Cables cross the roof of our air shower inside a shallow steel tray. I want a support that they can be tied to, and that also stiffens the 1 mm ceiling sheet under it.

Datum: tray centre, x across the tunnel, in the cables' direction.

- Cables run on two lines, y = ±165, one for 24 V and one for motors. Each line needs a support at both sides of a lamp in the middle.
- A lengthwise joist ends at x = 127, and the tray's side wall stands at x = 747. There the cables leave through a hole centred 40 mm above the ceiling, so leave them room to rise.
- Tie points are needed at x = 160, 390 and 620. Ties are 1.2 mm thick and are threaded from above, after the support is fixed.
- The largest bundle is five 5.2 mm cables: 1.2 x 5.2 x √5 = 14 mm.

The load is the cables' own weight. Eight per tunnel, 1,600 a year, in a dry closed space.

Ties must pass under something that is already fixed to the ceiling, which calls for a hollow section. A top hat of 1.0 mm DC01 gives that and stiffens the sheet as well. It is laser-cut with its slots, folded, welded into the tray by its 12 mm brims and powder-coated with it.

The rib is 12 mm high, so 11 mm is free under its crest for a tie to turn back up. The crest is 30 mm wide and carries the 14 mm bundle with room at both sides.

Slots of 7 x 3 mm lie in pairs, 13 mm apart across the rib. That is close to the bundle's width, so a tie drops almost straight down beside the cables and pulls them onto the crest. Pairs repeat every 115 mm; the first, middle and last serve the three tie points.

A length of 520 mm runs from x = 130 to 650. It clears the joist by 3 mm and leaves 97 mm in which the cables rise to their hole.

The part in build123d (millimetres):

```python
"""Lacing rib. The origin is the rib's own middle, which lies at x = ±390, y = ±165 in the tray; z = 0 is the underside of the brims, on the ceiling sheet."""

from build123d import *

SHEET = 1.0


def grid(xs, ys):
    return [(x, y) for x in xs for y in ys]


def row(pitch, count, middle=0):
    return [middle + pitch * (k - (count - 1) / 2) for k in range(count)]


RIB_W = 30
RIB_H = 12
RIB_BRIM = 12
TIE_SLOT, TIE_SLOTS = (7, 3), grid(row(115, 5), row(13, 2))  # in the roof's ribs
ROOF_RIB_L = 520
MIDDLE = [(0, 0)]


def folded(path, t, radii):
    """The section of a strip that is folded along path, with the metal on its left; radii: inside, one for all corners or one for each."""
    points = [Vector(p) for p in path]
    ways = [(b - a).normalized() for a, b in zip(points, points[1:])]
    lefts = [Vector(-w.Y, w.X) for w in ways]
    far = [p + (a + b) * (t / (1 + a.dot(b))) for p, a, b in zip(points, lefts[:1] + lefts, lefts + lefts[-1:])]
    turns_left = [a.cross(b).Z > 0 for a, b in zip(ways, ways[1:])]
    radii = radii if isinstance(radii, tuple) else [radii] * len(turns_left)
    with BuildSketch() as section:
        with BuildLine():
            FilletPolyline(points, radius=[r + t * left for r, left in zip(radii, turns_left)])
            FilletPolyline(far, radius=[r + t * (not left) for r, left in zip(radii, turns_left)])
            Line(points[0], far[0])
            Line(points[-1], far[-1])
        make_face()
    return section.sketch


def top_hat(wide, high, brim, t):
    side = wide / 2 - t
    return folded([(-wide / 2 - brim, 0), (-side, 0), (-side, high - t), (side, high - t), (side, 0), (wide / 2 + brim, 0)], t, t)


def along_x(section, length):
    extrude(Plane.YZ * section, length / 2, both=True)


def oblongs(size, spots, corner):
    with BuildSketch() as outline:
        with Locations(*spots):
            RectangleRounded(*size, corner) if corner else Rectangle(*size)
    return outline.sketch


def opening(size, spots=MIDDLE, corner=3, on=Plane.XY, reach=5):
    extrude(on * oblongs(size, spots, corner), reach, both=True, mode=Mode.SUBTRACT)


def stiffener(length, high=RIB_H, t=SHEET):
    with BuildPart() as rib:
        along_x(top_hat(RIB_W, high, RIB_BRIM, t), length)
    return rib.part


with BuildPart() as rib:
    add(stiffener(ROOF_RIB_L))
    opening(TIE_SLOT, TIE_SLOTS, 1, Plane.XY.offset(RIB_H))

result = rib.part
```
